A servo gearbox steers the drive wheel of a warehouse truck through a toothed ring. The pinion on its shaft is to be designed. Heights are from the ring's lower face.

- The ring has 90 teeth of module 2.5 and 20 degrees, is 30 mm wide, and its axis lies 135 mm from the shaft's.
- The shaft is 20 mm in diameter. It starts at 1 mm and ends in a shoulder at 32 mm.
- A parallel key of 6 × 6 × 25 mm carries the torque.
- A 25 mm washer and an M6 screw in the shaft's end hold the pinion against the shoulder.
- The ring needs up to 600 N m, in both directions, with frequent reversals.
- Grease is renewed only at service.
- Quantity: 300 a year.

The centre distance leaves 2 × 135 / 2.5 − 90 = 18 teeth, just enough to avoid undercut at 20 degrees. At 600 N m the teeth push with 600 / 0.1125 = 5.3 kN, which bends them with about 230 MPa. Frequent reversals and little grease call for a hard surface too, so the pinion is 42CrMo4, hobbed and then hardened to 48 HRC. The bore is ground afterwards, because hardening moves it.

The pinion is 32 mm wide. It covers the whole ring and stands 1 mm past the shaft's end, so the washer clamps the pinion and not the shaft.

The keyway reaches 12.8 mm from the axis, and 13.1 mm at its corners, which leaves 6.2 mm of steel below the tooth roots. At the pinion's 120 N m the key presses on its side with about 250 MPa, which the hardened steel takes. A chamfer at the shoulder's end of the bore eases fitting.

CAD program (FreeCAD, mm):

```python
"""Steering pinion."""

import math
import FreeCAD as App
import Part
from FreeCAD import Vector

RING_H = 30
MODULE = 2.5
PINION_TEETH = 18
STEER_SHAFT = 20
KEY_W = 6


def gear(teeth, backlash=0.15):
    """The face of a 20 degree involute wheel with a tooth on +x."""
    pitch = MODULE * teeth / 2
    base, root, tip = pitch * math.cos(math.radians(20)), pitch - 1.25 * MODULE, pitch + MODULE
    involute = lambda r: math.tan(math.acos(base / r)) - math.acos(base / r)
    half = lambda r: (math.pi * MODULE / 2 - backlash) / (2 * pitch) + involute(pitch) - involute(max(r, base))
    polar = lambda r, a: Vector(r * math.cos(a), r * math.sin(a), 0)
    foot, step = max(base, root), 2 * math.pi / teeth
    edges = []
    for a in (k * step for k in range(teeth)):
        rising = [polar(r, a - half(r)) for r in (foot, (foot + tip) / 2, tip)]
        falling = [polar(r, a + half(r)) for r in (tip, (foot + tip) / 2, foot)]
        if foot > root:
            edges.append(Part.makeLine(polar(root, a - half(root)), rising[0]))
        edges.append(Part.Arc(*rising).toShape())
        edges.append(Part.makeLine(rising[-1], falling[0]))
        edges.append(Part.Arc(*falling).toShape())
        if foot > root:
            edges.append(Part.makeLine(falling[-1], polar(root, a + half(root))))
        edges.append(Part.makeLine(polar(root, a + half(root)), polar(root, a + step - half(root))))
    return Part.Face(Part.Wire(edges))


PINION_H, KEYWAY_TO = RING_H + 2, 12.8  # keyway to DIN 6885

pinion = gear(PINION_TEETH).extrude(Vector(0, 0, PINION_H))

bore = Part.makeCylinder(STEER_SHAFT / 2, PINION_H - 0.5)
bore = bore.fuse(Part.makeCone(STEER_SHAFT / 2, (STEER_SHAFT + 1) / 2, 0.5, Vector(0, 0, PINION_H - 0.5)))
pinion = pinion.cut(bore)

keyway = Part.makeBox(KEYWAY_TO, KEY_W, PINION_H, Vector(0, -KEY_W / 2, 0))
pinion = pinion.cut(keyway)

result = pinion.removeSplitter()
Part.show(result)
```
